Balls of 24.5 mm fall through this plate from a toy shooter's magazine into its breech. It also joins two hole patterns that lie at right angles. With the ball's axis as datum, the breech below holds it by four snap legs at x ±6.35, y ±19.05 mm, and the elbow above stands on four short spacers with the same kind of leg at x ±19.05, y ±6.35 mm. Each leg needs a 4.2 mm hole through 6.1 mm, with a seat 5.0 mm wide and 1.0 mm deep at both faces. The next bore in the ball's way is 27.2 mm. Loads are light: under 1 N of magazine and balls, and the thumb that presses balls in. The child should see the balls. 100,000 a year are needed.

Eight holes in two crossed patterns make a cross: two arms, each 50.5 × 25.1 mm, with 6.2 mm round the holes. A full square would add four corners that hold nothing.

The opening is 27.2 mm at the top, like the bore above it, and widens by 0.2 mm toward the bottom. That is the mould's draft, and it also means that a falling ball meets no step. A 1.5 mm wall stands round it.

Clear orange PC lets the balls show and takes knocks. The plate is one 6.1 mm layer, smooth on top and cored from below to a 1.7 mm skin with 1.3 mm outer walls and a boss at each hole. With the coring on one side only, a two-plate mould parted at the lower face makes it without slides.

The outer wall is 1.3 mm all round, and the arms' ends are plain. A V notch 0.8 mm deep in the middle of each end, like those between the holes of the toy's beams, would leave only 0.5 mm of the wall, and PC cracks from such sharp notches when knocked. Nothing would mate with the notches, so the plate has none.

The part in CadQuery (millimetres):

```python
"""Cross plate. Turns the hole pattern of the elbow's flange through a right angle."""

from math import radians, tan
import cadquery as cq

PITCH = 12.7
LAYER = PITCH / 2
GAP = 0.25  # play between two layers
THICK = LAYER - GAP
EDGE = 6.2  # from a hole to the rim
HOLE_D = 4.2
SEAT_D, SEAT_H = 5.0, 1.0  # takes a pin's bead or collar
BOSS_D = 7.1
RIB = 1.0
WEB = 1.7
DRAFT = 1.0
BORE_R = 13.6
TUBE_R = 15.2
FLANGE_Y = 1.5 * PITCH  # flange holes lie on 38.1 x 12.7
EAR_WALL = 1.3


def drafted(sketch, start, end):
    """The sketch, drawn at height start, narrowing toward height end."""
    return (
        cq.Workplane("XY", origin=(0, 0, start))
        .placeSketch(sketch)
        .extrude(end - start, taper=DRAFT)
    )


def cone(diameter, start, end):
    """A boss of that diameter at height end, on a wider foot at height start."""
    height = abs(end - start)
    foot = diameter / 2 + height * tan(radians(DRAFT))
    return cq.Solid.makeCone(
        foot, diameter / 2, height, cq.Vector(0, 0, start), cq.Vector(0, 0, end - start)
    )


def pin_hole():
    """The room of a hole through one layer, centred on z = 0, with a seat at each face."""
    room = cq.Workplane("XY").circle(HOLE_D / 2).extrude((LAYER + 1) / 2, both=True)
    for side in (-1, 1):
        seat = (
            cq.Workplane("XY", origin=(0, 0, side * THICK / 2))
            .circle(SEAT_D / 2)
            .extrude(SEAT_H, both=True)
        )
        room = room.union(seat)
    return room.val()


FLANGE_HOLES = [(x, y) for x in (-FLANGE_Y, FLANGE_Y) for y in (-LAYER, LAYER)]
CROSS_HOLES = FLANGE_HOLES + [(y, x) for x, y in FLANGE_HOLES]


def cross(inset=0):
    """The outline of the plate, moved inward by inset."""
    length = 2 * (FLANGE_Y + EDGE - inset)
    width = PITCH + 2 * (EDGE - inset)
    inner = cq.selectors.BoxSelector((-FLANGE_Y, -FLANGE_Y, -1), (FLANGE_Y, FLANGE_Y, 1))
    return (
        cq.Sketch()
        .rect(length, width)
        .rect(width, length)
        .clean()
        .vertices(inner)
        .fillet(RIB + inset)
        .reset()
        .vertices(">X or <X or >Y or <Y")
        .fillet(EDGE - inset)
        .reset()
    )


def cored_plate(outline, pocket, holes, opening):
    """One layer thick and centred on z = 0: smooth on top, cored from below."""
    floor = THICK / 2 - WEB
    boss = cone(BOSS_D, floor, -THICK / 2)
    room = pin_hole()
    points = cq.Workplane("XY").pushPoints(holes)
    return (
        drafted(outline, -THICK / 2, THICK / 2)
        .cut(drafted(pocket, -THICK / 2, floor))
        .union(cq.Workplane(obj=cone(2 * TUBE_R, floor, -THICK / 2)))
        .union(points.eachpoint(lambda loc: boss.moved(loc)))
        .cut(points.eachpoint(lambda loc: room.moved(loc)).combine())
        .cut(cq.Workplane(obj=opening))
    )


result = cored_plate(
    cross(), cross(EAR_WALL), CROSS_HOLES, cone(2 * BORE_R, -THICK / 2, THICK / 2)
)
```
